A talking toy's 40 mm loudspeaker, 17 g in weight, has to be held against the inside of the chest by this part, which also squeezes the foam ring in front of it. Measured from the front of the speaker's rim, with z backward and y down, the rim is 1.6 mm thick, the basket narrows to an 18 mm magnet that ends at z 9, and the solder tags lie at x -15, y -2; a fabric mesh, 40 mm across and 0.3 thick, lies between the rim and the foam; the foam, 43 mm outside and 36 inside, is squeezed correctly when pressed to z -0.3, and bosses for 2.2 mm screws end at z 3, at x 0, y -25.5 and x ±24, y 8.7. The speaker needs the air of the whole body behind it, and 20,000 are built a year.

Three ears, 1.6 mm thick, rest on the bosses at z 3. The bosses, not the tightness of the screws, then decide how far the foam is squeezed. The cup's front edge, 1.4 mm wide, lies at z -0.3 and presses on the ring just outside the speaker.

Inside, a bore of 40.4 mm centres the speaker, and a step at z 1.6 supports the back of its rim, where it can be glued. Behind the step the wall follows the narrowing basket and ends in a 25 mm mouth. That leaves 3.5 mm all round the magnet, through which the speaker reaches the air in the body. A closed cup would leave it only a few millilitres.

A 2.4 mm hole behind the tags lets the leads out. The part is hidden and lightly loaded, so ABS will do, injection moulded and drawn along the axis.

The model, in CadQuery:

```python
"""Speaker cup. Its z runs backward from the speaker's face; the speaker's rim is glued on the step, and the front edge squeezes the gasket.
Its back is open round the magnet, so that the whole body is the speaker's box."""

import cadquery as cq

THIN = 1.6
PLAY = 0.1
CLEAR = 2.5
SPEAKER_D = 40
SPEAKER_H = 9
SPEAKER_RIM = 1.6
SPEAKER_TAGS = (-15, -2)
MESH_T = 0.3
CUP_SCREW_R, CUP_SCREWS, CUP_EAR, CUP_MOUTH = 25.5, (90, 200, 340), 3, 25

r, back = SPEAKER_D / 2 + 2 * PLAY, SPEAKER_H - 1.4
cup = (
    cq.Workplane("XZ")
    .polyline([
        (r + 0.05, -MESH_T), (r + 1.45, -MESH_T), (r + 1.5, CUP_EAR), (r + 1.45, CUP_EAR + THIN),
        (r - 3.5, 7.2), (CUP_MOUTH / 2, back + THIN), (CUP_MOUTH / 2, back), (r - 4.3, 5.8),
        (r - 1.9, 3.6), (r - 1.8, SPEAKER_RIM), (r, SPEAKER_RIM),
    ])
    .close()
    .revolve(360, (0, 0, 0), (0, 1, 0))
)

ear = (
    cq.Workplane("XY", origin=(0, 0, CUP_EAR))
    .moveTo(r + 0.5, -3)
    .lineTo(CUP_SCREW_R, -3)
    .threePointArc((CUP_SCREW_R + 3, 0), (CUP_SCREW_R, 3))
    .lineTo(r + 0.5, 3)
    .close()
    .moveTo(CUP_SCREW_R, 0)
    .circle(CLEAR / 2)
    .extrude(THIN)
)
for a in CUP_SCREWS:
    cup = cup.union(ear.rotate((0, 0, 0), (0, 0, 1), -a))

leads = cq.Workplane("XY", origin=(*SPEAKER_TAGS, 4)).circle(2.4 / 2).extrude(10)
cup = cup.cut(leads)  # for the leads; a drop of glue holds them

result = cup
```
